A belt-driven pump is carried between two supports that stand on the customer's frame and let it slide to tension the belt. Two a pump, 12,000 a year; one part for both sides would save stock.

For one side, with the frame's top and the pump's rear bolt as datums:
- Two M8 bolts run through the pump from side to side, 122 mm apart and 44 mm above the frame. The pump's feet have flat, upright side faces.
- Two M8 studs stand on the frame, 130 mm apart in the same direction and 18.5 mm outside those faces. At mid-travel the first is 33.5 mm ahead of the rear bolt.
- The pump must slide at least 25 mm each way from there.
- Outside the feet, the pump's underside is 54 mm above the frame.

The pump weighs up to 12 kg. Belt pull puts up to 1.6 kN on the nearer support, along the slide. Everything gets wet.

An angle does this: an upright against the pump's feet and a foot on the frame. It is pierced, blanked and bent from 3 mm S235 sheet, then zinc plated against the wet. A welded bracket would add a joint and nothing else.

The upright is 53 mm high and just passes under the pump. The foot is 33 mm wide, and its two slots, 74 × 10 mm, let the pump slide 32 mm each way on the studs.

On the opposite side the rail is turned end for end, so its holes are symmetrical about the middle. The rear bolt uses a 9 mm hole 98.5 mm from the middle; the front one uses a short slot, which also takes up errors in the bolts' spacing. Four more round holes and a second short slot complete the pattern. All holes stay clear of the bend, so they are pierced in the flat and keep their shape.

The part in CadQuery (millimetres):

```python
"""Rail."""

import cadquery as cq

SIDES = (-1, 1)
RAIL_L = 235
RAIL_H = 53
RAIL_W = 33
RAIL_T = 3
RAIL_BEND = 2.5
RAIL_CORNERS = (16, 19)
RAIL_HOLE, RAIL_HOLE_Z, RAIL_HOLES = 9, 44, (-98.5, -61, 0, 61, 98.5)
SHORT_SLOT, SHORT_SLOT_X, LONG_SLOT, LONG_SLOT_X, LONG_SLOT_Y = (24, 9.5), 31, (74, 10), 66, 18.5


def make_rail():
    """The upright stands on y = 0, the foot points to -y.

    x = 0 is the rail's middle, 98.5 mm ahead of the rear bolt; z = 0 is the frame's top.
    """
    rail = (
        cq.Workplane("YZ")
        .polyline([(0, 0), (0, RAIL_H), (-RAIL_T, RAIL_H), (-RAIL_T, RAIL_T), (-RAIL_W, RAIL_T), (-RAIL_W, 0)])
        .close()
        .extrude(RAIL_L / 2, both=True)
    )
    rail = rail.edges(cq.selectors.NearestToPointSelector((0, -RAIL_T, RAIL_T))).fillet(RAIL_BEND)
    rail = rail.edges("|X and >Y and <Z").fillet(RAIL_BEND + RAIL_T)
    rail = rail.edges("|Y and >Z").fillet(RAIL_CORNERS[0])
    rail = rail.edges("|Z and <Y").fillet(RAIL_CORNERS[1])

    upright_cuts = (
        cq.Workplane("XZ")
        .pushPoints([(x, RAIL_HOLE_Z) for x in RAIL_HOLES])
        .circle(RAIL_HOLE / 2)
        .extrude(RAIL_T)
        .pushPoints([(s * SHORT_SLOT_X, RAIL_HOLE_Z) for s in SIDES])
        .slot2D(*SHORT_SLOT)
        .extrude(RAIL_T)
    )
    foot_cuts = (
        cq.Workplane("XY")
        .pushPoints([(s * LONG_SLOT_X, -LONG_SLOT_Y) for s in SIDES])
        .slot2D(*LONG_SLOT)
        .extrude(RAIL_T)
    )
    return rail.cut(upright_cuts).cut(foot_cuts)


result = make_rail()
```
